The electronics box of a small field rover is a folded channel of 1.5 mm aluminium, open at both sides. Your part closes one side.

Datum: the middle of the channel's lower outside edge; x along it, z up. The channel is 140 long and 89.5 high outside, and its opening is 137 × 88. Square bars inside end flush with the channel and have M3 threads at x = ±63.5, z = 18 and 64. A lid above reaches 1.5 mm past the channel's end.

Behind the cover lie two battery packs, 0.57 kg together, which rest on it through a foam pad, 80 × 12, centred at z = 11, when the rover lies on its side. Customers take the cover off for every battery change, by hand and outdoors. Grit must stay out. Dew may get in, as the circuit board inside is varnished against it; driving rain is not expected. Four are needed a year.

The load is only 0.57 kg × 9.81 = 5.6 N, so a flat plate will do and folded edges would add work for nothing. It is cut by laser from 5052-H32, 1.5 mm thick. That is the channel's own gauge, and it brings the outer face level with the lid's edge.

The plate is 140 × 89.5 mm, the channel's full outside. It overlaps the opening by 1.5 mm at front, rear and bottom, and its top edge meets the lid's underside. That keeps grit out without a seal.

Four 3.8 mm holes take M3 screws into the bars. The usual 3.4 mm would be too tight: the plate has no gap under the lid, and the powder, about 0.08 mm on every face, raises its top edge and would cut the play round each screw from 0.2 to 0.12 mm. That would leave 0.04 mm for all errors of cutting and drilling. Coated 3.8 mm holes have 0.32 mm of play, which leaves 0.24 mm, so the cover can be set in low, pushed up against the lid and screwed tight. Even when it is shifted by all of that play, it overlaps the opening by over 1.1 mm at front, rear and bottom. At the top it only butts against the lid: a cover that is screwed tight without being pushed up can leave a slit of 0.32 − 0.08 = 0.24 mm there, which lets fine grit in, so customers must be told to push it up at every battery change. Nothing in the outline is handed, so the same cover fits either side. Corners have a 2 mm radius.

Bare hands hold this part at every battery change. It is therefore tumbled to take the burr off the cut edges, and then powder coated.

The part in CadQuery (millimetres):

```python
"""Side cover, drawn flat: y here is the brief's z, up; z = 0 is the face that lies against the channel."""

import cadquery as cq

SPINE_H = 30
SPINE_Z = 62
SPINE_TOP = SPINE_Z + SPINE_H
BOX_FRONT = 47
BOX_REAR = 187
BOX_TOP = 183
BOX_T = 1.5
BAR, BAR_L = 10, 86  # corner bars
BAR_Z = BOX_TOP - BOX_T - BAR_L
BAR_SIDE_HOLES = (14.5, 60.5)
BAR_Y = (BOX_REAR - BOX_FRONT - BAR) / 2 - BOX_T
COVER_CLEAR = 3.8  # for M3, with room for the powder and to push the cover up against the lid
SIDES = 1, -1
BOX_L, BOX_H = BOX_REAR - BOX_FRONT, BOX_TOP - BOX_T - SPINE_TOP
SIDE_HOLES = [(COVER_CLEAR, [(side * BAR_Y, BAR_Z - SPINE_TOP + z) for side in SIDES for z in BAR_SIDE_HOLES])]
width = BOX_L
length = BOX_H
radius = 2
thickness = BOX_T
patterns = SIDE_HOLES

flat = (
    cq.Workplane("XY")
    .box(width, length, thickness, centered=(True, False, False))
    .edges("|Z")
    .fillet(radius)
)
for d, places in patterns:
    flat = flat.faces(">Z").workplane(origin=(0, 0, 0)).pushPoints(places).hole(d)

result = flat
```
